On the output shaft of a medical drive, a nut tightened to 9 N m on an M6 stud clamps wheel, bearing and hub into one stack. Gaps of 3 mm remain on both sides of the 15 × 32 × 9 mm sealed bearing, one toward the wheel's 28 mm hub and one toward the end of the driven hub, and each must pass on the clamping force. Only the bearing's inner ring, 20.4 mm across, may be touched; its stationary parts begin at 21 mm. The same part should serve both gaps, which makes 1,000 a year, running in grease or clean air.

The nut's force is about 9 / (0.2 × 0.006) = 7.5 kN, and it all passes through this ring. With 20 mm outside and 15.1 mm inside, the area is 135 mm², so the pressure is 56 MPa. A plastic ring would creep under that and the stack would come loose. Steel carries it easily.

The outside diameter is set by the bearing. At 20 mm, the ring covers almost the whole inner ring, and stays 0.5 mm per side clear of the parts that stand still. The bore has 0.1 mm of play on the 15 mm shaft, enough to slide on by hand while staying centred.

I turn it from 303 stainless, which cuts freely and needs no plating that could change its 3 mm thickness. Outside, bore and both faces come from one bar, and the ring is parted off to size. It is symmetrical, so it cannot be fitted the wrong way round.

The part in CadQuery (millimetres):

```python
"""Shaft spacer."""

import cadquery as cq

OUTPUT_BEARING = (15, 32, 9)
SPACER_D = 20
SPACER_T = 3
SHAFT_D = OUTPUT_BEARING[0]

result = (
    cq.Workplane("XY")
    .circle(SPACER_D / 2)
    .circle((SHAFT_D + 0.1) / 2)
    .extrude(SPACER_T)
)
```
